At the butt of a spray gun's grip, this part joins the pressure hose to the gun's inner pipe. Taking the grip's end face as zero and outward as positive, the pipe (M10 x 1, 6 mm bore, with a plain 3 mm nose) ends at 0; the plastic end wall is 2.5 mm thick with a 17.2 mm hole, and two ribs at -11.5 and -6.5 mm form a hexagonal pocket 22.3 mm across flats. The hose brings an M22 x 1.5 swivel nut and a 14 mm sealing spigot. It must bear trapped water at 265 bar and the twist of tightening the hose by hand, 20,000 times a year in production.

The shells are plastic, so the water's force should stay in metal and the shells should only stop rotation. I turn the part from 22 mm hexagon brass. Ten millimetres of hexagon sit in the ribbed pocket behind the end wall, and a 17 mm neck passes through the hole.

The pipe screws in until its nose meets a floor 13 mm deep, which fixes the overall length. The part is then turned back by up to a sixth of a turn, at most 0.17 mm, until its hexagon suits the pocket. A parallel thread doesn't seal by itself, so it is assembled with anaerobic thread sealant, which sets in this position before water is let in. Pressure pulls on this joint with π/4 × 10² × 26.5 = 2.1 kN, spread over about 9 mm of thread.

Outside the wall comes the M22 thread with a smooth 14 mm socket inside it, 12 mm deep, opened to 14.8 mm at the mouth so that the hose's O-ring slides in unhurt. Between thread root and socket 3.1 mm of wall remains. At 265 bar it carries about 76 MPa, comfortable for brass. A 6 mm bore links pipe and socket.

The part in FreeCAD (millimetres):

```python
"""Gun inlet. z = 0 is its inner end, 13 mm inside the grip's end face; +z points outward."""

import math

import FreeCAD as App
import Part
from FreeCAD import Vector

PIPE_SEAT = 13
PIPE_TAP = 11.3
HEXAGON = 22
OUTSIDE = [(17, 10), (17, 15), (22, 17.5), (22, 28), (20, 29)]
BORE = [(10, 0), (10, PIPE_TAP), (9, PIPE_TAP), (9, PIPE_SEAT), (6, PIPE_SEAT), (6, 17), (14, 17), (14, 28.2), (14.8, 29)]


def revolved(outline):
    """A solid round piece from its outline as (diameter, z) points."""
    points = [(0, outline[0][1]), *[(d / 2, z) for d, z in outline], (0, outline[-1][1])]
    wire = Part.makePolygon([Vector(x, 0, z) for x, z in points + points[:1]])
    return Part.Face(wire).revolve(Vector(0, 0, 0), Vector(0, 0, 1), 360)


radius = HEXAGON / 2 / math.cos(math.pi / 6)
corners = [
    Vector(radius * math.cos(i * math.pi / 3), radius * math.sin(i * math.pi / 3), 0)
    for i in range(6)
]
hexagon = Part.Face(Part.makePolygon(corners + corners[:1])).extrude(Vector(0, 0, 10))

result = hexagon.fuse(revolved(OUTSIDE)).cut(revolved(BORE)).removeSplitter()
Part.show(result)
```
